Design one half of the cage that keeps six bearing balls 60° apart. Two identical halves, one turned over, meet on the bearing's mid-plane, so we need 4,000,000 a year.

From the bearing's axis and that plane:

- Balls are 7.938 mm in diameter, on a 24.5 mm pitch circle.
- The inner ring's shoulder is 19.4 mm in diameter and the outer ring's is 29.9 mm.
- The bearing's faces lie 6 mm either side of the plane.

The balls must carry and centre the cage; it may touch neither ring. The halves go in after the balls, one from each open side, and can be joined only through the gap between the rings. The cage carries no outside load, only the push of the balls, and turns at up to 3,380 rpm. It must last 8,000 hours in oil or grease at up to 110 °C. Cost is critical.

Cheap strip suits a piece that only spaces the balls, and steel doesn't age in hot oil as nylon does. The half is 0.5 mm DC01, blanked as a flat ring, drawn twice to form the pockets, trimmed and tumbled to remove burrs that would scratch the balls.

The pockets are spherical, 4.119 mm in radius, which leaves 0.15 mm around each ball. At the band's edges the closed pockets are about 7.3 mm high, less than the ball, so the closed cage can't slide off sideways and is centred without the rings.

The band runs from 20.8 to 28.4 mm in diameter, at least 0.7 mm clear of both shoulders. The pockets rise 4.62 mm, 1.38 mm short of the bearing's face.

Between pockets lie six flats that meet the twin's. Each takes a 2.6 mm circle at the pitch circle, room for a 2 mm spot weld made from both sides. The bends have radii of 0.5 mm inside and 1 mm outside, so the strip keeps one thickness.

CAD program (FreeCAD, mm):

```python
"""Cage half."""

import FreeCAD as App
import Part
from FreeCAD import Vector

OUTSIDE = 37
WIDTH = 12
BALLS = 6
BALL_D = 7.938  # 5/16 inch, ISO 3290 grade G10
PITCH_D = 24.5  # midway between bore and outside
SHEET = 0.5
CAGE_ID = 20.8
CAGE_OD = 28.4
POCKET_PLAY = 0.3  # on the ball's diameter
POCKET_R = (BALL_D + POCKET_PLAY) / 2
ROOT_R = 0.5  # where a pocket rises from the flats
FACE = WIDTH / 2


def pocketed_plate(level, diameter):
    """A plate with a dome for each ball, up to the cage's ball side (level 0) or its back (level SHEET)."""
    dome = Part.makeSphere(POCKET_R + level, Vector(PITCH_D / 2, 0, 0))
    domes = [
        dome.rotated(Vector(0, 0, 0), Vector(0, 0, 1), i * 360 / BALLS)
        for i in range(BALLS)
    ]
    plate = Part.makeCylinder(diameter / 2, FACE, Vector(0, 0, level - FACE))
    plate = plate.multiFuse(domes).removeSplitter()
    roots = [
        edge
        for edge in plate.Edges
        if all(abs(v.Z - level) < 1e-5 for v in edge.Vertexes)
        and edge.Curve.Radius < diameter / 2 - 1e-5
    ]
    return plate.makeFillet(ROOT_R + SHEET - level, roots)


back, ball_side = pocketed_plate(SHEET, OUTSIDE), pocketed_plate(0, OUTSIDE)
ring = Part.makeCylinder(CAGE_OD / 2, FACE).cut(
    Part.makeCylinder(CAGE_ID / 2, FACE)
)
half = ring.common(back).cut(ball_side).removeSplitter()

result = half
Part.show(result)
```
